- The turning output of a welding robot's wrist. Tools bolt on in front, and a gear ring drives it from behind.
- Datum: the tool face; distances run back from it.
- Tool: pilot 62, 5 high; eight M4 and one 4 mm dowel on a 56 circle, the dowel midway between two screws.
- Hoses up to 45 across pass through; keep 50 clear.
- Front seal 80 × 90, from 5 to 10.
- Crossed roller bearing 80 × 96 × 8, from 12 to 20. Its inner ring must be clamped without play, though its width varies by hundredths.
- Gear ring: bore 56, face with its shim at 20, eight M3 on a 64 circle. It is fitted from behind.
- Rear seal for a 56 shaft, its lip about 48.5 back.
- Fixed cap round this part: bore 87 from 10 to 12. Its face, at 5, has a notch 3 wide and 1 deep, in line with a tool screw when the twist is at zero. A key drops into it and into a like notch here.
- Payload 12 kg, bend peak 56 N m, twist peak 20 N m.
- 1,500 a year.

The tool face leaves a ring only 6 mm wide between the 50 mm bore and the 62 mm pilot, and eight M4 threads stand in it with 1 mm of wall on each side. That calls for a strong steel: tempered 42CrMo4, turned from tube, ground at bearing and seals, and blackened.

From the front the diameters run 62, 80 for the seal, 85 for a collar, 80 for the bearing, and 56 for gear ring and rear seal. The 56 mm sleeve ends at 51, behind the seal's lip.

The collar stands 0.2 mm ahead of the bearing. A shim chosen to fit goes there, so that the inner ring stands 0.02 mm proud of the shoulder behind. The gear ring clamps the bearing first and then beds on that shoulder.

Twist puts 20 / 0.032 / 8 = 78 N on each M3. They sit half a pitch from the M4 threads, because the two sets of holes nearly meet in depth. A small notch in front marks the zero.

The model, in CadQuery:

```python
"""Tool flange. Z runs forward from the wrist's centre, so the tool face lies at z = 100, and what is 20 back from it at z = 80."""

import math
import cadquery as cq

PITCH = {3: 0.5, 4: 0.7}
SMALL_LEAD_IN = 0.3
PILOT_PLAY = 0.04

FLANGE_X = 100
CABLE_BORE = 50  # kept clear, for hoses up to 45 across
FLANGE_BEARING_BORE = 80
FLANGE_SEAL_BORE = 80
SHIM = 0.2
HYPOID_PCD = 64
FLANGE_NIP = 0.02
HYPOID_SEAT = 80 + FLANGE_NIP
TOOL_PCD = 56


def drill(*steps):
    """A drill pointing down from the origin, with steps of (diameter, depth)."""
    profile, top = [(0, 0)], 0
    for d, depth in steps:
        profile += [(d / 2, top), (d / 2, -depth)]
        top = -depth
    point = steps[-1][0] / 2 / math.tan(math.radians(70))
    profile.append((0, top - point))
    return cq.Workplane("XZ").polyline(profile).close().revolve(360, (0, 0), (0, 1)).val()


def tapped(screw, depth):
    """Threads of that depth: blind."""
    drill_d = round(screw - PITCH[screw] + 0.01, 1)
    return drill((screw, depth), (drill_d, depth + 3 * PITCH[screw]))


def ring(plane, pcd, count, first, tool):
    return (
        cq.Workplane(plane)
        .polarArray(pcd / 2, first, 360, count)
        .eachpoint(lambda loc: tool.moved(loc), useLocalCoordinates=True)
    )


# turned body, with a lead-in on each edge that stands out
c = SMALL_LEAD_IN
bore_r = CABLE_BORE / 2
bearing_r = FLANGE_BEARING_BORE / 2
seal_r = FLANGE_SEAL_BORE / 2
pilot_r = (62 - PILOT_PLAY) / 2
flange = (
    cq.Workplane("XZ")
    .polyline([
        (bore_r + c, 49),
        (28 - c, 49),
        (28, 49 + c),
        (28, HYPOID_SEAT),
        (bearing_r - c, HYPOID_SEAT),
        (bearing_r, HYPOID_SEAT + c),
        (bearing_r, 88 + SHIM),
        (42.5 - c, 88 + SHIM),
        (42.5, 88 + SHIM + c),
        (42.5, 89.7 - c),
        (42.5 - c, 89.7),
        (seal_r, 89.7),
        (seal_r, 95 - c),
        (seal_r - c, 95),
        (pilot_r, 95),
        (pilot_r, FLANGE_X - c),
        (pilot_r - c, FLANGE_X),
        (bore_r + c, FLANGE_X),
        (bore_r, FLANGE_X - c),
        (bore_r, 49 + c),
    ])
    .close()
    .revolve(360, (0, 0), (0, 1))
)

# threads and dowel hole in the tool face, threads for the hypoid gear behind
tool_face = cq.Plane((0, 0, FLANGE_X), (1, 0, 0), (0, 0, 1))
hypoid_face = cq.Plane((0, 0, HYPOID_SEAT), (1, 0, 0), (0, 0, -1))
flange = (
    flange
    .cut(ring(tool_face, TOOL_PCD, 8, 0, tapped(4, 8)))
    .cut(ring(tool_face, TOOL_PCD, 1, 22.5, drill((4, 6))))
    .cut(ring(hypoid_face, HYPOID_PCD, 8, 22.5, tapped(3, 7)))
)

# at an axis's zero, a key drops into the notches of both its links
tool_notch = cq.Workplane("XY", origin=(0, -35.5, 95 - 1)).slot2D(7, 3, 90).extrude(2)

result = flange.cut(tool_notch)
```
